Right-hand side member of a roller deck, inner face at x 237 from centre. Positions: (y rearward, height).

- Roller axles M8: height 715, y −351 to 273, pitch 78. At −39 a motor roller: hexagon 11 with lead, 7 N m, plate on M5 ±30.
- Driver card M4: (−176, 715), (−136, 715)
- Cross ties M6: y ±156, ±315; heights 634, 652
- End plates M5: (358, 642), (358, 712), (−358, 629), (−358, 677)
- Stop beam M8: (356, 753), 700 N
- Guide M5: y ±104, ±311; height 756
- Photocells M8: (275, 756), (−358, 756)
- Stop-button tabs, 14 square: (0, 736)
- Cable ties 6.5: (−300, 682), (−110, 626), (90, 626), (230, 626)

Cover inside: 612 to 774 high at x 220, closing 1.2 degrees a side outward; wall x 272, ends y ±386; M5 at x 255, y ±318, top and bottom. Leads cross at height 655. Load 500 N, borne at y ±156. 200 yearly.

This is one web with many holes plus two flanges for the cover, so I laser-cut and bend it from 3 mm S235.

The section is a C that opens outward, 161 high and 740 long. Its flanges reach x 268, 4 short of the cover's wall, and lean by 1.2 degrees so that the cover lies flat on them. At worst 500 N bears on the front roller, 195 beyond the tie that carries it: 98 N m, or about 8 MPa in the web alone.

The idler axles get plain 8.4 holes. The motor roller gets a 22 port for its hexagon and lead, and the separate plate bears that end and takes the torque: 7 N m over 60 mm is about 117 N a screw. 500 N on this roller adds 250 N to each, so one screw takes about 367 N, which is still little for an M5.

Guide, cover and torque plate screw into clinch nuts, because nobody can reach behind them later. Four windows, 70 x 34 with 12 radii, let the leads through, and a 24 x 20 one clears the stop button's tabs.

CAD program (CadQuery, mm):

```python
"""Motor channel. x runs outward from the web's inner face, which lies 237 from the deck's centre; y and z are the brief's y and height."""

import math
import cadquery as cq

SIDES = (1, -1)
CLEAR = {3: 3.4, 4: 4.5, 5: 5.5, 6: 6.6, 8: 9}  # clearance holes, ISO 273
CLINCH = {4: (5.4, 7.9, 2), 5: (6.4, 8.7, 2), 6: (8.7, 11, 4)}  # self-clinching nuts: hole, body, height
CLINCH_HOLE = {d: nut[0] for d, nut in CLINCH.items()}
WALL = 3
DRAFT = 1.2  # degrees, on the cover's top and underside
SLOPE = math.tan(math.radians(DRAFT))
POST_Y = 156
PUSH_HOLE = 6.5
CHANNEL_TIES = [(-300, 682), (-110, 626), (90, 626), (230, 626)]
DECK_Z = 609
DECK_TOP = 777
LANE = 220
GUIDE_TIP = 17
WEB_X = LANE + GUIDE_TIP
GUIDE_SCREW_Y, GUIDE_SCREW_Z = (-311, -104, 104, 311), 756
BEAM_Y = (275, -358)
STOP_Z = 736
HOUSING_SCREW = (255, 318)
STEEL_SHEET, CHANNEL_L, CHANNEL_LIP = 3, 740, 268
CHANNEL_WINDOWS, CHANNEL_WINDOW, CHANNEL_WINDOW_Z = (-236, -60, 60, 236), (70, 34, 12), 655
CROSS_Y = (-315, -POST_Y, POST_Y, 315)
CROSS_SCREW_Z = (634, 652)
STOP_BEAM_AT = (356, 753)
EAR_SCREW_Y = 358
EAR_SCREW_Z = {1: (642, 712), -1: (629, 677)}
ROLLERS, ROLLER_PITCH, ROLLER_Y, ROLLER_Z, DRIVEN = 9, 78, -351, 715, 4
AXLE_HOLE = 8.4
AXLE_PORT = 22
TORQUE_PITCH = (60, 0)
STOP_WINDOW = (24, 20, 4)  # in the web, round the stop button's sleeved tabs
CARD_AT = (-156, 715)
CARD_PITCH = (40, 0)


def grid(pitch, at=(0, 0)):
    """The corners of a rectangle of holes."""
    return sorted({(at[0] + a * pitch[0] / 2, at[1] + b * pitch[1] / 2) for a in SIDES for b in SIDES})


def on_housing(top, x, y):
    """A place on the top or the underside of a housing, z out of it."""
    way = 1 if top else -1
    z = (DECK_TOP if top else DECK_Z) - way * (x - LANE) * SLOPE
    return cq.Plane(origin=(x - WEB_X, y, z), xDir=(0, 1, 0), normal=(SLOPE, 0, way))


def window(points, width, height, r):
    """A cutter for rounded windows in the web."""
    return (
        cq.Workplane("YZ")
        .pushPoints(points)
        .rect(width, height)
        .extrude(2 * STEEL_SHEET)
        .edges("|X")
        .fillet(r)
    )


ROLLER_YS = [ROLLER_Y + k * ROLLER_PITCH for k in range(ROLLERS)]
AXLE_SCREWS = [(y, ROLLER_Z) for k, y in enumerate(ROLLER_YS) if k != DRIVEN]
TORQUE_SCREWS = grid(TORQUE_PITCH, (ROLLER_YS[DRIVEN], ROLLER_Z))
CARD_SCREWS = grid(CARD_PITCH, CARD_AT)
EAR_SCREWS = [(e * EAR_SCREW_Y, z) for e in SIDES for z in EAR_SCREW_Z[e]]
GUIDE_SCREWS, BEAMS = ([(y, GUIDE_SCREW_Z) for y in ys] for ys in (GUIDE_SCREW_Y, BEAM_Y))
CROSS_SCREWS = [(y, z) for y in CROSS_Y for z in CROSS_SCREW_Z]


def high(x):
    """The height of the top flange's outside."""
    return DECK_TOP - WALL - (x - LANE) * SLOPE


# the bent sheet: outer corner, lip, inner corner, then the same below
lip, sin, cos = CHANNEL_LIP - WEB_X, math.sin(math.radians(DRAFT)), math.cos(math.radians(DRAFT))
upper = [
    (0, high(WEB_X)),
    (lip, high(CHANNEL_LIP)),
    (lip - STEEL_SHEET * sin, high(CHANNEL_LIP) - STEEL_SHEET * cos),
    (STEEL_SHEET, high(WEB_X + STEEL_SHEET) - STEEL_SHEET / cos),
]
lower = [(x, DECK_Z + DECK_TOP - z) for x, z in reversed(upper)]
side = cq.Workplane("XZ").polyline(upper + lower).close().extrude(CHANNEL_L / 2, both=True)
side = side.edges("|Y").filter(lambda e: abs(e.Center().x - STEEL_SHEET) < 0.01).fillet(STEEL_SHEET)
side = side.edges("|Y").filter(lambda e: abs(e.Center().x) < 0.01).fillet(2 * STEEL_SHEET)

# windows and holes in the web
side = side.cut(window([(y, CHANNEL_WINDOW_Z) for y in CHANNEL_WINDOWS], *CHANNEL_WINDOW))
side = side.cut(window([(0, STOP_Z)], *STOP_WINDOW))
for points, d in [
    (CROSS_SCREWS, CLEAR[6]),
    (EAR_SCREWS, CLEAR[5]),
    (GUIDE_SCREWS, CLINCH_HOLE[5]),
    (BEAMS, CLEAR[8]),
    (CHANNEL_TIES, PUSH_HOLE),
    (AXLE_SCREWS + [STOP_BEAM_AT], AXLE_HOLE),
    ([(ROLLER_YS[DRIVEN], ROLLER_Z)], AXLE_PORT),
    (TORQUE_SCREWS, CLINCH_HOLE[5]),
    (CARD_SCREWS, CLEAR[4]),
]:
    side = side.cut(cq.Workplane("YZ").pushPoints(points).circle(d / 2).extrude(2 * STEEL_SHEET))

# housing screws, square to the flanges
for top in (True, False):
    for e in SIDES:
        place = on_housing(top, HOUSING_SCREW[0], e * HOUSING_SCREW[1])
        side = side.cut(cq.Workplane(place).circle(CLINCH_HOLE[5] / 2).extrude(10, both=True))

result = side
```
